- Insulating body of a shielded RJ45 jack: guides the plug, holds its latch and keeps eight springs apart.
- Datum: middle of the jack's face at the board's top; y rearward, z up.
- Plug (IEC 60603-7): cavity 11.9 x 6.8 mm, floor z 4.4, stop y 8.7. Latch slots 6.3 mm wide up to z 12.8 and 4.06 mm up to z 14.7; catches end at y 2.4.
- Springs at 1.02 mm pitch, 0.5 mm wide, 0.7 mm at their noses. Six have noses at y 1.6 and tips at y 12.5; pins 3 and 6 the reverse, with noses at y 14.2. Tails at y 7.2, 8.6 and 11.5. All enter from behind.
- Shield, 0.25 mm thick, wraps it; jacks stand at 16.1 mm pitch. Two shield fingers enter beside the plug at z 7.8.
- Board: 1.6 mm thick, 2.5 mm holes at x ±6.2, y 9.7.
- Pull on the latch: 50 N.
- UL 94 V-0, wave soldered; 480,000 a year; mould without slides.

Only 0.25 mm is left between neighbouring spring noses once each has a 0.77 mm groove. Unfilled nylon 6, V-0 grade, flows into ribs that thin.

The mould opens along the plug's way and parts at y 9.7, through the middle of the two pegs. One half forms the plug's room; the other reaches in from behind to form the spring well and the space behind the catches, so there are no slides. Walls have 0.5 degree of draft.

Each catch offers 1.12 x 1.9 mm to the latch, and 50 N on the two makes 12 MPa. The cavity narrows to about 8.5 mm at y 8.7, which leaves two shoulders to stop the plug.

A comb at y 11 to 12 keeps the six long tips apart in 0.6 mm slots, while the two reversed springs pass under it. Notches 0.44 mm wide grip the 0.5 mm tails until they are soldered. The pegs' four ribs measure 2.59 mm across and crush in the 2.5 mm holes. They stand through the board, so a pallet must keep the solder wave off them.

The model, in CadQuery:

```python
"""Jack housing."""

import cadquery as cq
from math import radians, tan

PEG_HOLE = 2.5
JACK_W, JACK_H = 15.4, 15.8
JACK_D, JACK_PARTING, DRAFT, JACK_WALL, CORE_W, CORE_R = 16, 9.7, 0.5, 1.1, 2.4, 0.35
PLUG_W, PLUG_H, PLUG_FLOOR, PLUG_STOP = 11.9, 6.8, 4.4, 8.7
LATCH_W, LATCH_Z, LEVER_W, LEVER_Z, CATCH_Y = 6.3, 12.8, 4.06, 14.7, 2.4
PLUG_Z = PLUG_FLOOR + PLUG_H / 2
COMB_W, COMB_YS, COMB_Z, COMB_TOP, COMB_SLOT, LEAD_IN = 8.6, (11, 12), 5.3, 9.8, 0.6, 0.08
WELL_W, WELL_FLOOR, WELL_FRONT, GUIDE_Y = 10, 0.8, 1.3, 1.8  # room for the springs
FLOOR_END, PRONG_END, PRONG_W = 9.3, 13.2, 1.5  # two prongs of the floor run on to the reverse contacts' tails
PEG_D, PEG_FLATS, PEG_L, PEG_X = PEG_HOLE + 0.09, 2.1, 2.5, 6.2
PEGS = [(-PEG_X, JACK_PARTING), (PEG_X, JACK_PARTING)]
SHIELD_T = 0.25
FINGER_W = 2
FINGER_Y = 5.4
FINGER_ROOT = 6.3
FINGER_SPAN = 2 * (FINGER_ROOT + 1.5 * SHIELD_T)  # across the reliefs of both fingers' bends
CONTACT_PITCH, CONTACT_W, CONTACT_T, CONTACT_R, CONTACT_RISE = 1.02, 0.5, 0.45, 0.9, 19.5
NOSE_W = 0.7
LEG_Z = 1.15
NOSE_Y = 1.6
NOSE_Z = 3.55
SHORT_PINS, LONG_PINS, REVERSE_PINS = (1, 4, 8), (2, 5, 7), (3, 6)
SHORT_TAIL, LONG_TAIL, REVERSE_TAIL = 7.2, 8.6, 11.5
PINS = {n: ((4.5 - n) * CONTACT_PITCH, SHORT_TAIL if n in SHORT_PINS else LONG_TAIL if n in LONG_PINS else REVERSE_TAIL) for n in range(1, 9)}


def arm_z(y):
    """Height of the middle of a jack contact's rising arm."""
    return NOSE_Z + (y - NOSE_Y) * tan(radians(CONTACT_RISE))


def across(y):
    """The upright plane at depth y; its x and y are the product's x and z, and it faces the front."""
    return cq.Workplane("XZ", origin=(0, y, 0))


def plug_room():
    """What the plug and the shield's fingers take of a jack housing: RJ45."""
    flare = 2 * PLUG_STOP * tan(radians(DRAFT))
    room = cq.Workplane()
    for w, h, depth in ((PLUG_W + flare, PLUG_H + flare, PLUG_STOP), (COMB_W, PLUG_H + flare, COMB_YS[0]), (FINGER_SPAN, FINGER_W + 0.4, FINGER_Y + 1.5)):
        room = room.union(across(0).center(0, PLUG_Z).rect(w, h).extrude(-depth, taper=DRAFT))
    for w, top in ((LATCH_W, LATCH_Z), (LEVER_W, LEVER_Z)):
        room = room.union(across(CATCH_Y).center(0, PLUG_Z).rect(w, top - PLUG_Z, centered=(True, False)).extrude(CATCH_Y))
    return room


def flared(w, length, lead):
    """A slot w wide along +y, whose mouth at the origin opens out over the length lead."""
    side = [(w / 2 + LEAD_IN, 0), (w / 2, lead), (w / 2, length)]
    return side + [(-x, y) for x, y in side[::-1]]


def tail_notches():  # they grip the contacts' tails until these are soldered
    floor_end = cq.Workplane("XY", origin=(0, FLOOR_END, 0))
    prongs = floor_end.pushPoints([(PINS[n][0], 0) for n in REVERSE_PINS]).box(
        PRONG_W, PRONG_END - FLOOR_END, LEG_Z, centered=(True, False, False)
    )
    notches = floor_end.box(WELL_W, JACK_D - FLOOR_END, LEG_Z, centered=(True, False, False)).cut(prongs)
    for n, (x, y) in PINS.items():
        mouth, front = (PRONG_END, y) if n in REVERSE_PINS else (FLOOR_END, y - CONTACT_R)
        slot = (
            cq.Workplane(cq.Plane((x, mouth, 0), (-1, 0, 0), (0, 0, 1)))
            .polyline(flared(CONTACT_W - 0.06, mouth - front + CONTACT_T / 2, 0.4))
            .close()
            .extrude(LEG_Z)
        )
        notches = notches.union(slot)
    return notches


def ribbed_peg(length):  # its four ribs crush in the board's hole
    flats = cq.Workplane().rect(PEG_FLATS, PEG_FLATS).extrude(length).rotate((0, 0, 0), (0, 0, 1), 45)
    return cq.Workplane().circle(PEG_D / 2).extrude(length).faces("<Z").edges().chamfer(0.3).intersect(flats)


flare = (JACK_D - CATCH_Y) * tan(radians(DRAFT))
roof, inside, peg = LEVER_Z + flare, JACK_W - 2 * JACK_WALL, ribbed_peg(PEG_L + WELL_FLOOR / 2)

housing = cq.Workplane()
for depth in (JACK_PARTING - SHIELD_T, JACK_PARTING - JACK_D):
    housing = housing.union(
        across(JACK_PARTING).rect(JACK_W, JACK_H, centered=(True, False)).extrude(depth, taper=DRAFT)
    )
housing = housing.faces("|Y").edges().chamfer(SHIELD_T)
for x, y in PEGS:
    housing = housing.union(peg.translate((x, y, -PEG_L)))
housing = housing.cut(plug_room())

cores = [  # x, floor, width, height and front end of each hollow that is cored from behind
    (0, JACK_WALL, inside, roof - JACK_WALL, COMB_YS[1]),  # rear pocket
    (0, WELL_FLOOR, WELL_W, PLUG_FLOOR + 0.2 - WELL_FLOOR, GUIDE_Y),  # spring well
    (0, WELL_FLOOR, COMB_W, COMB_Z - WELL_FLOOR, COMB_YS[0]),  # under the comb
    (0, COMB_TOP, LATCH_W + 2 * flare, roof - COMB_TOP, CATCH_Y),  # room behind the catches
    *[(side * (inside - CORE_W) / 2, roof - CORE_W, CORE_W, CORE_W, WELL_FRONT) for side in (-1, 1)],
]
for x, z, w, h, front in cores:
    outline = cq.Sketch().rect(w, h).vertices().fillet(CORE_R)
    housing = housing.cut(
        across(JACK_D).center(x, z + h / 2).placeSketch(outline).extrude(JACK_D - front, taper=DRAFT)
    )

# slots that keep the tips apart; the reverse contacts' crests snap in under the comb
for n in SHORT_PINS + LONG_PINS:
    housing = housing.cut(
        across(COMB_YS[1])
        .center(PINS[n][0], COMB_Z - 0.1)
        .polyline(flared(COMB_SLOT, arm_z(COMB_YS[1]) + CONTACT_T - COMB_Z, 0.4))
        .close()
        .extrude(COMB_YS[1] - COMB_YS[0])
    )

grooves = (  # grooves that keep the noses apart
    across(GUIDE_Y)
    .pushPoints([(x, LEG_Z - CONTACT_T / 2) for x, _ in PINS.values()])
    .box(NOSE_W + 0.07, PLUG_FLOOR, GUIDE_Y - WELL_FRONT, centered=(True, False, False))
)
housing = housing.cut(grooves).cut(tail_notches())

result = housing
```
